Our quadcopter has no legs, and a clear lens cover hangs below it. Design what it stands on before take-off; it stays on the ground, on grass or gravel. One goes with each of 300 aircraft a year.

Datum: the aircraft's flat underside, x and y from the middle of the rotors, nose toward −y, in mm. The aircraft weighs about 500 g, with its centre of mass within 5 of the datum. The underside is 69 wide from y −87 to −20, 72 wide from there to y 18, then narrows to a battery tray.

The cover is at (11.5, −72), 32 across, and reaches 19 down; its ring is 36 across and 3 deep. A battery strap, 20 wide and 36 across, stands 1.2 proud at y 49. A camera strap, 12 wide, crosses at y −45 and stands 1.6 proud. Propeller discs begin at x ±49. It mustn't scratch the aircraft.

A 25 mm thickness leaves 6 mm under a cover that hangs 19 mm down; grass longer than that will still brush it. Firm foam sheet comes in such a thickness, doesn't scratch, and settles on gravel. It is cut through in one outline; its ground pegs add two counterbores, cut from above, and two loose parts.

The block runs from y −60 to 68, so the centre of mass lies well inside it. At the front the edge steps back round the lens ring with about 1 mm to spare, and nearly 3 mm to the cover itself, while one corner still reaches forward beside it to steady the nose. The sides stay within x −26 and 32, clear of the propeller discs but not of their wash, which spreads along the ground. In hover each 76 mm disc carries 1.23 N, so the wash presses with up to 270 Pa, or 0.9 N on the block's 128 × 25 mm side; the foam weighs about 0.1 N. Left loose, the block could blow away at lift-off, or up into a propeller. Two steel ground pegs 150 long therefore hold it down, through 6 mm holes at (0, −25) and (0, 20), each counterbored 20 across and 8 deep so that the pegs' flat heads stay below the aircraft. In hard gravel a short rod drives them home, as a hammer's face may not fit the counterbore.

A 40 × 24 mm window clears the battery strap by about 2 mm all round. The camera strap gets no recess. It carries about 3 N on 12 × 44 mm, or 6 kPa, which dents firm foam with a modulus of about 0.3 MPa by only 0.5 mm. The nose therefore stands about 1 mm high, a tilt of about half a degree, which does no harm.

The model, in build123d:

```python
"""Launch block, from the ground up; the aircraft's underside, the brief's datum, is at its top, z = BLOCK_H."""

from build123d import *

BLOCK_H = 25  # the aircraft's flat underside rests on the launch block
STRAP_Y = 49
BLOCK_EDGE = [(-22, -60, 5), (-3, -60, 5), (4, -52, 8), (22, -52, 5), (22, 15, 20), (32, 32, 10), (32, 68, 5), (-26, 68, 5), (-26, 30, 20), (-22, 10, 20)]  # steps back to leave the lower lens free
BLOCK_WINDOW = (40, 24)  # clears the battery's strap
PEG_YS, PEG_HOLE = (-25, 20), 6  # steel ground pegs hold the block down in the propellers' wash
PEG_SINK_D, PEG_SINK_DEEP = 20, 8  # keeps the pegs' heads below the aircraft


def outline(corners, plane=Plane.XY):
    """A polygon through (x, y, radius), each corner rounded by its radius."""
    with BuildSketch() as shape:
        Polygon(*[corner[:2] for corner in corners], align=None)
        for x, y, radius in corners:
            if radius:
                fillet(shape.vertices().sort_by_distance((x, y, 0))[0], radius)
    face = shape.face()
    return plane * (face if face.normal_at().Z > 0 else -face)


with BuildPart() as block:
    extrude(outline(BLOCK_EDGE), amount=BLOCK_H)
    with BuildSketch():
        with Locations((0, STRAP_Y)):
            RectangleRounded(*BLOCK_WINDOW, 3)
    extrude(amount=BLOCK_H, mode=Mode.SUBTRACT)
    with Locations(*[(0, y, BLOCK_H) for y in PEG_YS]):
        CounterBoreHole(PEG_HOLE / 2, PEG_SINK_D / 2, PEG_SINK_DEEP)

result = block.part
```
